An antenna mast's motor, worm gearbox and electronics share one housing that must contain their electrical noise. Datum: centre of its floor, on a steel plate; panel toward -y, mm.

- Gearbox and motor fill x -131 to 40, y -13 to 55, up to 124 high; a coupling 50 across follows, to y 120. Their bracket is clamped through the floor by M4 screws at (±30, -12) and (±30, 32).
- A 20 mm shaft leaves the rear at x = 0, 63.5 up.
- Plate threads, M5: (-125, -15), (65, 100).
- Supply 194 × 55 × 26, M4 at (20, 91) and (-20, -91); driver 118 × 75 × 34, M4 110 apart; filter 70 × 45 × 29, M4 60 apart; board 100 × 70, M3 at 90 × 60; M4 earth.
- Three M12 fittings and two 6.35 mm fibre couplers show through a window, x 44 to 114, 53 to 135 up.
- Overlapping lid with gasket: M3 at y = ±84, 143 up, both sides.

Room: 350 × 256 × 184. 25 a year.

The motor and gearbox stand 124 mm high, so the walls go to 150 mm. A floor of 300 × 248 mm places the supply on one side, driver and board on the other, and stays inside the 256 mm of depth.

One sheet of 1.5 mm aluminium is laser-cut and folded into a tray. It is left bare so that lid gasket and corner tape touch metal. The tape shuts the slits where the walls meet.

The thin floor does not carry the gearbox's torque: the bracket's four screws pass through it in 5.5 mm holes and clamp it between bracket and steel plate. Two more holes fix the tray itself. Units and earth sit on pressed-in studs, the board on pressed-in standoffs.

The shaft leaves through a 24 mm hole, 2 mm clear all round. The shaft is steel, so with a plain hole it would touch the wall nowhere and carry noise out like an aerial. Four 3.2 mm holes on a 60 mm circle round it therefore take a ring of spring-bronze fingers that joins bare wall to shaft. It is riveted on from outside, as the coupling is too near inside, and is at most 3 mm thick with its rivet heads, of the 4 mm of room behind the wall. The wall lies close behind the fingers, so they curve round the shaft and spring outward in the ring's own plane. The shaft is blackened as drawn, which would spoil their contact, so its designer is asked to polish it bright for 10 mm where it passes the wall. The five panel holes are grouped in two columns to suit the window. Clinch nuts in 4.2 mm side holes give the lid its M3 threads.

The part in FreeCAD (millimetres):

```python
"""Roll box."""

import math

import FreeCAD as App
import Part
from FreeCAD import Vector


def mirrored(*points):
    return [(side * x, y) for x, y in points for side in (1, -1)]


def corners(x, y):
    return mirrored((x, y), (x, -y))


CLEAR = {3: 3.4, 4: 4.5, 5: 5.5, 6: 6.6, 8: 9}
PILOT_PLAY = 0.3
BASE_T = 22
CASTOR_H = 98
CASTOR_SHIM_T = 2
DISC_T = 18
DISC_Z = BASE_T + CASTOR_SHIM_T + CASTOR_H
DISC_TOP = DISC_Z + DISC_T
GEAR_FACE = 29
SLIDE_TOP = 315
ROLL_Z = DISC_TOP + 1500
ROLL_CENTRES = 1261.5
LOWER_Z = ROLL_Z - ROLL_CENTRES
LOWER_AXIS = LOWER_Z - SLIDE_TOP
ROLL_GEAR_Y = 212
SHAFT_WAY_D = 24
FINGER_PCD, FINGER_RIVET_D = 60, 3.2  # for the ring of spring fingers that joins wall and shaft; its rivets clear the coupling
BRACKET_T = 4
BRACKET_L = 96
BRACKET_Y = ROLL_GEAR_Y + GEAR_FACE + BRACKET_T - BRACKET_L / 2
BRACKET_SCREWS = corners(30, 22)
BOX_T = 1.5
BOX_BEND = 1.5
LID_SCREW_DROP = 10
FITTING_D = 12
STUD_D = 4
STANDOFF_D = 4.2
CLINCH_D = 4.2
BOARD_HOLES = corners(30, 45)
UNITS = dict(
    servo_supply=((62, 220), (62, 176, 31), (8, 10), [(22, 104), (-22, -104)]),
    stepper_supply=((55, 194), (55, 150, 26), (8, 10), [(20, 91), (-20, -91)]),
    driver=((75, 118), (50, 96, 34), (12, 20), [(0, 55), (0, -55)]),
    filter=((45, 70), (45, 42, 29), (8, 8), [(0, 30), (0, -30)]),
)
ROLL_BOX_Y = 187
ROLL_BOX = dict(
    size=(300, 248, 150), units=dict(supply="stepper_supply", driver="driver", filter="filter"),
    inlet=(62, 117), switch=(60, 72), fuse=(92, 67), fibres=[(100, 113), (100, 95)], sockets=[],
    supply=(115, 15, 0), driver=(-85, -80, 90), filter=(60, -78, 0), board=(-100, 62, 0), earth=(105, -105),
    screws=[(-125, -15), (65, 100)], screw_d=5.5,
)


def spots(place, points):
    """Where points of a placed part lie, seen from above."""
    placed = [place.multVec(Vector(x, y, 0)) for x, y in points]
    return [(p.x, p.y) for p in placed]


def shifted(points, dx=0, dy=0):
    return [(x + dx, y + dy) for x, y in points]


def flat(x, y, turn):
    return App.Placement(Vector(x, y, 0), App.Rotation(Vector(0, 0, 1), turn))


def channel(width, height, t, bend, run):
    """A folded U that stands on z = 0 and runs along y."""
    def at(x, z):
        return Vector(x, -run / 2, z)

    def line(a, b):
        return Part.LineSegment(at(*a), at(*b)).toShape()

    def arc(a, b, side, radius):
        reach = radius * math.sqrt(0.5)
        middle = at(side * (flat_end + reach), r - reach)
        return Part.Arc(at(*a), middle, at(*b)).toShape()

    w = width / 2
    r = bend + t
    flat_end = w - r
    wire = Part.Wire([
        line((-w, height), (-w, r)),
        arc((-w, r), (-flat_end, 0), -1, r),
        line((-flat_end, 0), (flat_end, 0)),
        arc((flat_end, 0), (w, r), 1, r),
        line((w, r), (w, height)),
        line((w, height), (w - t, height)),
        line((w - t, height), (w - t, r)),
        arc((w - t, r), (flat_end, t), 1, bend),
        line((flat_end, t), (-flat_end, t)),
        arc((-flat_end, t), (t - w, r), -1, bend),
        line((t - w, r), (t - w, height)),
        line((t - w, height), (-w, height)),
    ])
    return Part.Face(wire).extrude(Vector(0, run, 0))


def folded_tray(width, length, height):
    """A floor with four walls folded up from it."""
    sides = channel(width, height, BOX_T, BOX_BEND, length - 2 * (BOX_T + BOX_BEND))
    ends = channel(length, height, BOX_T, BOX_BEND, width - 2 * (BOX_T + BOX_BEND))
    ends.rotate(Vector(0, 0, 0), Vector(0, 0, 1), 90)
    return sides.fuse(ends).removeSplitter()


def studs(box):
    return [p for role, name in box["units"].items() for p in spots(flat(*box[role]), UNITS[name][3])] + [box["earth"]]


def standoffs(box):
    return spots(flat(*box["board"]), BOARD_HOLES)


def fittings(box):
    return [box["inlet"], box["switch"], box["fuse"], *box["sockets"]]


def lid_top(box):
    return box["size"][2] + BOX_BEND + BOX_T


def lid_screws(box):
    """Along the side walls: y and z."""
    return mirrored((box["size"][1] / 2 - 40, lid_top(box) - LID_SCREW_DROP))


def drill(d, x, y, z, direction):
    """A cutter through one sheet, from a point on its outer face inwards."""
    start = Vector(x, y, z) - direction * BOX_T
    return Part.makeCylinder(d / 2, 3 * BOX_T, start, direction)


ROLL_BOX_HOLES = ROLL_BOX["screws"] + shifted(BRACKET_SCREWS, 0, BRACKET_Y - ROLL_BOX_Y)
box = ROLL_BOX
floor_screws = ROLL_BOX_HOLES
rear_holes = [(0, LOWER_AXIS)]

width, length, height = box["size"]
tray = folded_tray(width, length, height)

holes = []
for d, points in ((STUD_D, studs(box)), (STANDOFF_D, standoffs(box)), (box["screw_d"], floor_screws)):
    for x, y in points:
        holes.append(drill(d, x, y, 0, Vector(0, 0, 1)))
for d, points in ((FITTING_D + PILOT_PLAY, fittings(box)), (CLEAR[6], box["fibres"])):
    for x, z in points:
        holes.append(drill(d, x, -length / 2, z, Vector(0, 1, 0)))
for y, z in lid_screws(box):
    holes.append(Part.makeCylinder(CLINCH_D / 2, 2 * width, Vector(-width, y, z), Vector(1, 0, 0)))
for x, z in rear_holes:
    holes.append(drill(SHAFT_WAY_D, x, length / 2, z, Vector(0, -1, 0)))
    for angle in (45, 135, 225, 315):
        dx = FINGER_PCD / 2 * math.cos(math.radians(angle))
        dz = FINGER_PCD / 2 * math.sin(math.radians(angle))
        holes.append(drill(FINGER_RIVET_D, x + dx, length / 2, z + dz, Vector(0, -1, 0)))

result = tray.cut(holes)
Part.show(result)
```
